- Purpose: end a corrugated cable conduit on the flank of a robot's forearm, and hold it there while the elbow moves.
- Conduit: Ø66 outside. It must not pull out, but must be free to swivel.
- Casting: a flat machined face, Ø116, with a Ø62 opening. Round it are four M6 threads, 10 mm deep, on Ø98. The face is the datum.
- Outward there is free room for 50 mm.
- The cables inside must not meet a sharp edge.
- Load: the conduit's own weight and bending, through millions of elbow moves.
- Carton dust, indoors.
- 150 pieces a year.

Everything here is round about one axis, so the gland is turned from 6061-T6 bar and then drilled.

An 8 mm flange of Ø112 covers the machined face and takes four M6 screws on Ø98. The neck is Ø80, which leaves 4 mm between it and the 10 mm screw heads. It stands 30 mm high in all, enough to guide the conduit straight.

The bore is Ø66.5. At Ø66, the conduit's own size, there would be no play, and the conduit could bind instead of swivelling. Near the outer end a rib stands 1.25 mm inward, to Ø64, which is 1 mm deep into the conduit. It drops into one corrugation and holds the conduit lengthwise, yet lets it turn. The rib's outer side slopes over 3 mm so that the conduit can be pushed in; its inner side is steep against pulling out.

The conduit's end meets the step where the casting narrows to Ø62, so it can't slip inside. Both mouths of the bore are chamfered.

The model, in OpenSCAD:

```openscad
// Thick gland.

$fn = 192;

CLEAR = 6.6;  // M6
HOSE_D = 66;
HOSE_FLANGE = 112;
GLAND_LONG = 30;
GLAND_FLANGE = 8;
CONDUIT_RIB = 1;  // into the conduit
CONDUIT_PLAY = 0.5;  // on the diameter, so that the conduit can swivel

neck = HOSE_D + 14;
circle_d = HOSE_FLANGE - 14;
edge = 0.5;
rib_at = 19;
eps = 0.01;

wall = (HOSE_D + CONDUIT_PLAY) / 2;
rib = HOSE_D / 2 - CONDUIT_RIB;

// A collar, and a thinner shank to the end.
outside = [
    [HOSE_FLANGE / 2 - edge, 0],
    [HOSE_FLANGE / 2, edge],
    [HOSE_FLANGE / 2, GLAND_FLANGE - edge],
    [HOSE_FLANGE / 2 - edge, GLAND_FLANGE],
    [neck / 2, GLAND_FLANGE],
    [neck / 2, GLAND_LONG - 1],
    [neck / 2 - 1, GLAND_LONG]
];

// Snaps into a corrugation of the conduit, which can still swivel
conduit_rib = [
    [wall, rib_at + 5],
    [rib, rib_at + 2],
    [rib, rib_at + 0.5],
    [wall, rib_at]
];

inside = concat(
    [[wall + edge, GLAND_LONG], [wall, GLAND_LONG - edge]],
    conduit_rib,
    [[wall, edge], [wall + edge, 0]]
);

module screw_holes() {
    for (angle = [45 : 90 : 315])
        rotate([0, 0, angle])
            translate([circle_d / 2, 0, -eps])
                cylinder(d = CLEAR, h = GLAND_FLANGE + 2 * eps);
}

difference() {
    rotate_extrude()
        polygon(concat(outside, inside));
    screw_holes();
}
```
